- The running surface of a free conveyor roller; cartons travel 25 mm above its axis.
- Each roller lies in a lane 165.3 mm wide between fixed steel faces. Keep 5 mm free beside each end for hubs and connector hooks.
- A polyamide bearing cup closes each end: 48.2 mm across, 13 mm from its back to its outer shoulder, which is rounded to a 3 mm radius. A nose 40 mm across stands 1 mm further out and finishes level with the roller's end.
- The cups must sit at a fixed depth and never work loose. Their press fit allows the bore only 0.05 mm of scatter.
- Worst load: a 35 kg carton on one roller, 343 N.
- Dry, dusty halls, 0 to 40 °C. 21,600 a year.

Cardboard edges and 343 N call for a hard, round surface: S235 precision tube, 50 × 1.5 mm, zinc plated. Bending is slight. With the bearings 139 mm apart it is 343 × 139 / 4 / 2690 mm³ = 4.4 MPa.

The length of 155 mm leaves 5.2 mm beside each end.

Such tube varies by more than the cup's fit allows, so each end is bored out to 48 mm, 0/-0.05. The bore stops 14 mm from the finished end, and the 0.5 mm step to the 47 mm tube bore is the shoulder that fixes the cup's depth.

Boring leaves a 1 mm wall. Once the cup is home, this wall is rolled inward over its rounded shoulder, with a 4 mm outside radius, to a mouth of 41 mm. The cup is then held both ways without glue, and cartons meet no sharp edge. The tube is plated while still straight, before any plastic goes in.

The part in build123d (millimetres):

```python
"""Roller tube. The tube about its middle, with both ends rolled over the shoulders of the cups."""

from build123d import *

ROLLER_D = 50
ROLLER_WALL = 1.5
ROLLER_L = 155  # leaves 5.2 beside each end in its lane
LIP_T = 1  # it thickens freely, to about 1.2 at its edge, and is drawn even
COUNTERBORE_D = ROLLER_D - 2 * LIP_T
COUNTERBORE_CHAMFER = 0.3  # leads the cup in
SWAGE_R = 4
SWAGE_MOUTH_D = 41
BEARING_W = 8
BEARING_DEPTH = 4  # from the tube's end to the bearing's face
BEARING_BACK = -BEARING_DEPTH - BEARING_W
WALL = 2
CUP_BACK = BEARING_BACK - WALL  # lands on the counterbore's shoulder


def corners(sketch, *points):
    """The sketch's corners that lie nearest to those points."""
    return [sketch.vertices().sort_by_distance(point)[0] for point in points]


mouth_r, under_lip = SWAGE_MOUTH_D / 2, ROLLER_L / 2 - LIP_T
with BuildPart() as tube:
    with BuildSketch(Plane.XZ) as wall:
        RectangleRounded(ROLLER_D, ROLLER_L, SWAGE_R)
        RectangleRounded(COUNTERBORE_D, 2 * under_lip, SWAGE_R - LIP_T, mode=Mode.SUBTRACT)
        split(bisect_by=Plane.YZ.offset(mouth_r))
        chamfer(corners(wall, (mouth_r, under_lip), (mouth_r, -under_lip)), COUNTERBORE_CHAMFER)
        with Locations(((ROLLER_D - ROLLER_WALL) / 2, 0)):
            Rectangle(ROLLER_WALL, ROLLER_L + 2 * CUP_BACK)
    revolve(axis=Axis.Z)

result = tube.part
```
